This part closes the gear room of a steering servo and hangs the servo in its tray; 3,000 are needed a year. Heights run up from the seam, x from the middle of the 40.5 x 21 mm body. A lip 39.02 x 18.72 mm and 0.8 high enters from below, and M2 screws with Ø3.8 x 1.3 heads, to be sunk, stand at (±18, ±8.25). At x = 10.7 a 10 x 3 bearing has its top at 14, with a Ø5.9 shaft through it; two Ø4.02 bushes reach 1.6 up from height 11.1 at x = -0.55 and -10.35. The gears inside reach Ø17.4 at x = 10.7 up to 7.7, Ø15.5 at x = -0.55 up to 10.8, and at x = -10.35 Ø15.9 up to 2.5, Ø9 up to 7.8 and Ø5.6 up to 10.8. A 2.4 mm wide tab of radius 7.1, below 10.5, must stop at ±100° from +x. The tray's top face is at 4, its screws at 49 x 10. The bearing pushes sideways with up to 406 N.

The bearing and both bushes set the gear centres, so their seats must be cut together. I mill the part from 6061-T6 billet, with the Ø9.99 bearing seat, the Ø4 bush seats and the wall that fits the lip all cut from below in one set-up.

The room is stepped. The full 39.1 x 18.8 mm outline goes up to 8.5 and clears the large gear; its corners are cut off to leave metal round the screws. Above that, only the room for the two upper gears, the bearing's way in and the tab's track go on to 11.1. The track's two flat ends are the stops.

The bearing reaches 0.4 mm above the 13.6 mm top face, so a Ø12.2 boss surrounds it with a 1.1 mm wall. A Ø9 relief, 0.2 deep, keeps the inner ring from rubbing. The lugs are 2.3 mm thick, with Ø5.4 slots open at the ends. Corner recesses 1.4 mm deep sink the screw heads.

The model, in build123d:

```python
"""Top case."""

import math
from collections import namedtuple
from build123d import *

UP = (Align.CENTER, Align.CENTER, Align.MIN)
DOWN = (Align.CENTER, Align.CENTER, Align.MAX)
FLIP = (180, 0, 0)
CASE_L, CASE_W, CORNER_R = 40.5, 21, 1
TOP_H = 13.6
SCREW_X, SCREW_Y, SCREW_HOLE = 18, 8.25, 2.2
RECESS_X, RECESS_Y, RECESS_R = 18.75, 9, 4
TOP_RECESS, RECESS_BEVEL = 1.4, 0.4
SEAM_BEVEL = 0.1
CROWN_X, CROWN_Y, CROWN_STRAIGHT, CROWN_SIDE_R, CROWN_END_R = 19.4, 9.8, 7.5, 40, 25
BOSS_D, BOSS_H, COLLAR_D, COLLAR_H, BOSS_BEVEL, SHAFT_HOLE = 12.2, 1, 9.6, 0.8, 0.35, 6.6
LUG_SPAN, LUG_Z, LUG_T = 55.2, 4, 2.3
SLOT_X, SLOT_Y, SLOT_D, SLOT_MOUTH = 49, 10, 5.4, 2.6
ROOM_L, ROOM_W, ROOM_CUT, ROOM_R = 39.1, 18.8, 5.2, 3.2
SEAT_BEVEL = 0.2
Gear = namedtuple("Gear", "module teeth shift backlash trim", defaults=(0,))
SHIFT = 0.6
FINE_BACKLASH = 0.01
PINION_2, WHEEL_3 = Gear(0.4, 11, SHIFT, FINE_BACKLASH, 0.13), Gear(0.4, 38, -SHIFT, FINE_BACKLASH)
PINION_3, WHEEL_4 = Gear(0.5, 11, SHIFT, FINE_BACKLASH, 0.16), Gear(0.5, 34, -SHIFT, FINE_BACKLASH)
X_OUT = 10.7
X_CENTRE = X_OUT - WHEEL_4.module * (PINION_3.teeth + WHEEL_4.teeth) / 2
X_HOOD = X_CENTRE - WHEEL_3.module * (PINION_2.teeth + WHEEL_3.teeth) / 2
BUSH_D = 4
BUSH_SEAT = 1.7
GEAR_ROOM_H, CEILING, UPPER_ROOM_W, UPPER_ROOM_END = 8.5, 11.1, 16.2, -10.4
BEARING_SEAT_TOP, BEARING_WAY, RING_RELIEF = 14, 10.5, 0.2
STOP_ANGLE, TRACK_D, TRACK_CORNER_R = 100, 16.8, 1.3
TAB_W = 2.4
Bearing = namedtuple("Bearing", "d width land rim relief ball balls seal")
UPPER_BEARING = Bearing(10, 3, 7.1, 8.9, 9, 1.2, 10, 0.3)
BEARING_GRIP = 0.01
BEARING_SEAT_D = UPPER_BEARING.d - BEARING_GRIP
CORNERS = [(sx * SCREW_X, sy * SCREW_Y) for sx in (-1, 1) for sy in (-1, 1)]
RECESSES = [(sx * RECESS_X, sy * RECESS_Y) for sx in (-1, 1) for sy in (-1, 1)]


def polar(radius, degrees):
    return radius * math.cos(math.radians(degrees)), radius * math.sin(math.radians(degrees))


def footprint(length=CASE_L):
    with BuildSketch() as outline:
        RectangleRounded(length, CASE_W, CORNER_R)
    return outline.sketch


def octagon(length, width, cut, radius):
    with BuildSketch() as outline:
        Rectangle(length, width)
        chamfer(outline.vertices(), cut)
        fillet(outline.vertices(), radius)
    return outline.sketch


def room(inset=0):
    """The outline that clears the four case screws."""
    return octagon(ROOM_L - 2 * inset, ROOM_W - 2 * inset, ROOM_CUT - inset * (2 - math.sqrt(2)), ROOM_R - inset)


def crown(out=0):
    """The edge of the flat top, or the line that lies so far outside it."""
    with BuildSketch() as outline:
        Rectangle(2 * CROWN_STRAIGHT, 2 * (CROWN_Y + out))
        for side in (-1, 1):
            with BuildSketch(mode=Mode.PRIVATE) as end:
                with Locations((side * (CROWN_STRAIGHT + CASE_L / 2), 0)):
                    Rectangle(CASE_L, 2 * CASE_W)
                with Locations((side * (CROWN_X - CROWN_END_R), 0)):
                    Circle(CROWN_END_R + out, mode=Mode.INTERSECT)
                for edge in (-1, 1):
                    with Locations((side * CROWN_STRAIGHT, edge * (CROWN_Y - CROWN_SIDE_R))):
                        Circle(CROWN_SIDE_R + out, mode=Mode.INTERSECT)
            add(end.sketch)
    return outline.sketch


def lugs():
    with BuildSketch() as outline:
        add(footprint(LUG_SPAN))
        with GridLocations(SLOT_X, SLOT_Y, 2, 2):
            Circle(SLOT_D / 2, mode=Mode.SUBTRACT)
        with GridLocations(LUG_SPAN, SLOT_Y, 2, 2):
            Rectangle(SLOT_D, SLOT_MOUTH, mode=Mode.SUBTRACT)
    return outline.sketch


def stop_track():
    """What the tab sweeps. Its flanks meet the two flat ends."""
    with BuildSketch() as outline:
        Polygon((0, 0), *[polar(TRACK_D, k * STOP_ANGLE / 2) for k in range(-2, 3)], align=None)
        for side in (-1, 1):
            Rectangle(TRACK_D, TAB_W, rotation=side * STOP_ANGLE, align=(Align.MIN, Align.CENTER))
        Circle(TRACK_D / 2, mode=Mode.INTERSECT)
        fillet(outline.vertices().group_by(Axis.X)[0], TRACK_CORNER_R)
    return outline.sketch


def upper_room():
    """Room for the two upper gears, the bearing's way in and the tab's track."""
    track = stop_track()
    with BuildSketch() as outline:
        with Locations(((UPPER_ROOM_END + X_CENTRE) / 2, 0)):
            SlotCenterToCenter(X_CENTRE - UPPER_ROOM_END, UPPER_ROOM_W)
        with Locations((X_OUT, 0)):
            Circle(BEARING_WAY / 2)
            add(track)
    return outline.sketch


def level(part, z):
    """The edges that lie flat at height z."""
    return part.edges().filter_by_position(Axis.Z, z - 0.001, z + 0.001).filter_by(Plane.XY)


def rim(part, z):
    """The outer edges of the largest flat face at height z."""
    return part.faces().filter_by(Plane.XY).filter_by_position(Axis.Z, z - 0.001, z + 0.001).sort_by(SortBy.AREA)[-1].outer_wire().edges()


def circle_at(part, z, diameter):
    return level(part, z).filter_by(GeomType.CIRCLE).filter_by(lambda e: abs(2 * e.radius - diameter) < 0.001)


def seat(diameter, depth, bevel):
    """A flat-bottomed hole along -Z with a bevelled mouth, to be subtracted."""
    with BuildPart() as hole:
        Cylinder(diameter / 2, depth, align=DOWN)
        Cone(diameter / 2, diameter / 2 + bevel, bevel, align=DOWN)
    return hole.part


with BuildPart() as case:
    extrude(footprint(), TOP_H)
    chamfer(rim(case, 0), SEAM_BEVEL)
    extrude(Plane.XY.offset(LUG_Z) * lugs(), LUG_T)
    # Bevelled crown and the recesses for the screw heads
    with BuildPart(mode=Mode.SUBTRACT):
        with Locations((0, 0, TOP_H - TOP_RECESS)):
            Box(LUG_SPAN, 2 * CASE_W, TOP_RECESS, align=UP)
        with BuildPart(mode=Mode.SUBTRACT) as cap:
            extrude(Plane.XY.offset(TOP_H) * crown(2), -3)
            chamfer(level(cap, TOP_H), 2)
    with Locations(*[(x, y, TOP_H) for x, y in RECESSES]):
        add(seat(2 * RECESS_R, TOP_RECESS, RECESS_BEVEL), mode=Mode.SUBTRACT)
    with Locations(*CORNERS):
        Cylinder(SCREW_HOLE / 2, TOP_H, align=UP, mode=Mode.SUBTRACT)
    # Stepped boss round the shaft
    with Locations((X_OUT, 0, TOP_H)):
        Cylinder(BOSS_D / 2, BOSS_H, align=UP)
        Cylinder(COLLAR_D / 2, BOSS_H + COLLAR_H, align=UP)
    chamfer(circle_at(case, TOP_H + BOSS_H, BOSS_D) + circle_at(case, TOP_H + BOSS_H + COLLAR_H, COLLAR_D), BOSS_BEVEL)
    # Gear room, bearing seat and bush seats
    extrude(room(), GEAR_ROOM_H, mode=Mode.SUBTRACT)
    extrude(upper_room(), CEILING, mode=Mode.SUBTRACT)
    with Locations((X_OUT, 0)):
        Cylinder(BEARING_SEAT_D / 2, BEARING_SEAT_TOP, align=UP, mode=Mode.SUBTRACT)
        Cylinder(UPPER_BEARING.relief / 2, BEARING_SEAT_TOP + RING_RELIEF, align=UP, mode=Mode.SUBTRACT)
        Cylinder(SHAFT_HOLE / 2, 2 * TOP_H, align=UP, mode=Mode.SUBTRACT)
    with Locations(*[Location((x, 0, CEILING), FLIP) for x in (X_CENTRE, X_HOOD)]):
        add(seat(BUSH_D, BUSH_SEAT, SEAT_BEVEL), mode=Mode.SUBTRACT)
    with Locations((X_OUT, 0, CEILING)):
        Cone(BEARING_SEAT_D / 2 + SEAT_BEVEL, BEARING_SEAT_D / 2, SEAT_BEVEL, align=UP, mode=Mode.SUBTRACT)

result = case.part
```
